Two seats stand side by side with only 10 mm between them, and the control console must sit above that gap. This arm carries it from the seat bearer below.

Datum: middle of the bearer's front face, 38.1 mm square; X ahead, Z up. The seats' front edge is at X 41 and their inner cheeks reach Z 174. Their undersides are at Z 19, level with the bearer's top, and the edges along the gap are rounded to 20 mm.

The console sits on top of the arm on two M6 screws at X +20 and −60. They come from below, each in a 10 mm spacer sleeve that has to bear on the inside of the upper wall. The console's panel is 94 mm above the arm's axis there.

A rider may push the middle of the panel with 1 kN in any direction. The arm is welded to the bearer and gets wet with sea water. 100 a year.

Nothing 38 mm wide fits between the seats, so the arm goes forward under them, 7 mm clear of their rounded edges, turns up in front and comes back over the cheeks. One 6061 tube does this with a single weld; it is bent in the softer T4 temper, then aged to T6.

The bend is 180° at 115 mm radius, three times the tube's diameter. It lifts the upper straight by 230 mm, which leaves 37 mm over the cheeks. A 70 mm foot brings the bend clear of the seats' front edge. The 150 mm upper straight carries both screws.

The worst push is fore and aft: 1 kN × (230 + 94) mm = 324 N m at the root. A 38.1 x 5 mm tube has 3,820 mm³, so 85 MPa, under the 110 or so beside a weld.

At each screw the upper wall has a 6.6 mm hole and the lower wall a 10.2 mm one, so the sleeve passes and the tube is not crushed. A 4 mm hole under the foot vents and drains it.

The part in OpenSCAD (millimetres):

```openscad
// Console arm. It leaves the front seat bearer, and turns back over the seats' inner cheeks

$fn = 192;
eps = 0.01;

TUBE_D = 38.1;
TUBE_WALL = 5;
WELD_VENT = 4;
TUBE_BEND = 115;
CONSOLE_ARM_FOOT = 70;
CONSOLE_ARM_TOP = 150;
CONSOLE_ARM_H = 2 * TUBE_BEND;
CONSOLE_AT = -20;  // from the arm's root: between the seats, the joystick 340 and the stop button 410 ahead of the backrests
CONSOLE_BOLTS = 40;
SPREADER_D = 10;
CONSOLE_ARM_END = CONSOLE_ARM_FOOT - CONSOLE_ARM_TOP;
CONSOLE_SCREWS = [for (end = [1, -1]) CONSOLE_AT + end * CONSOLE_BOLTS];
CONSOLE_ARM_DRAIN = [CONSOLE_ARM_FOOT - TUBE_D - WELD_VENT, 0, -TUBE_D / 2];

// A round bar along the arm's path, its two ends lengthened by extra
module bar(d, extra = 0) {
    // foot
    translate([-extra, 0, 0])
        rotate([0, 90, 0])
            cylinder(d = d, h = CONSOLE_ARM_FOOT + extra + eps);
    // bend
    translate([CONSOLE_ARM_FOOT, 0, TUBE_BEND])
        rotate([90, 0, 0])
            rotate(-90)
                rotate_extrude(angle = 180)
                    translate([TUBE_BEND, 0])
                        circle(d = d);
    // top
    translate([CONSOLE_ARM_END - extra, 0, CONSOLE_ARM_H])
        rotate([0, 90, 0])
            cylinder(d = d, h = CONSOLE_ARM_TOP + extra + eps);
}

difference() {
    bar(TUBE_D);
    bar(TUBE_D - 2 * TUBE_WALL, extra = 1);

    for (x = CONSOLE_SCREWS)
        translate([x, 0, CONSOLE_ARM_H]) {
            cylinder(d = 6.6, h = TUBE_D);
            translate([0, 0, -TUBE_D])
                cylinder(r = SPREADER_D / 2 + 0.1, h = TUBE_D);
        }

    translate(CONSOLE_ARM_DRAIN)
        cylinder(d = WELD_VENT, h = 4 * TUBE_WALL, center = true);
}
```
